All the small pivots in a robot's knees turn in this one bearing.

- It sits in a reamed 6 mm hole in aluminium plate, mostly 2 mm thick, in places 1.5 mm.
- The pivots are steel, 3.96 mm across.
- On one side the next part stands at least 1.1 mm off the plate and may rub against the bearing, but never against the plate. On the other side, the next part lies against a 2 mm plate or only 0.1 mm off it. From a 1.5 mm plate it stands at least 0.7 mm off, and may rub against the bearing there too.
- Worst load, knocks apart: 111 N radially in short peaks, on a gear shaft that turns at up to 740 rpm. Other places only swing to and fro.
- Grease is renewed by hand; there are no seals.
- One robot takes 20, so 40 are needed a year.

The neighbours leave room for a flange on one side only. It is 1 mm thick and 8 mm across, and keeps the next part off the plate. The body is 2 mm long, flush with the thicker plates.

The bore runs through both, so the pivot bears on 2.4 mm even after the end chamfers. At the worst load that is 111 / (4 × 2.4) = 12 MPa, which greased phosphor bronze carries for short peaks.

The body is 6.03 mm across, a firm press fit in the 6 mm hole, with a small lead at its end so that it enters straight. Pressing it in closes the 4 mm bore by about 0.015 mm, so the 3.96 mm pivot keeps some 0.025 mm of clearance. Both ends of the bore have a 0.3 mm chamfer. Forty a year is a short run on a lathe. Seat and bore are cut in one chucking, because any offset between them would change the distance between pivots.

The part in CadQuery (millimetres):

```python
"""Pivot bush."""

import cadquery as cq

PLATE = 2.0
PRESS = 0.03
LEAD_IN = 0.3
PIVOT, BUSH_D, BUSH_FLANGE, FLANGE_T = 4, 6, 8, 1


def turned(profile):
    """Half a section through (radius, z), to revolve about z."""
    return cq.Workplane("XZ").polyline(profile).close().revolve(360, (0, 0), (0, 1))


def bush_profile(outside, flange):
    """The flange stands on z = 0; the body goes down into its plate."""
    r = (outside + PRESS) / 2
    return [(0, -PLATE), (r - 0.2, -PLATE), (r, 0.3 - PLATE), (r, 0), (flange / 2, 0), (flange / 2, FLANGE_T), (0, FLANGE_T)]


bore = PIVOT
outside = BUSH_D
flange = BUSH_FLANGE

result = (
    turned(bush_profile(outside, flange))
    .faces(">Z")
    .workplane(origin=(0, 0, 0))
    .hole(bore)
    .edges(cq.selectors.RadiusNthSelector(0))
    .chamfer(LEAD_IN)
)
```
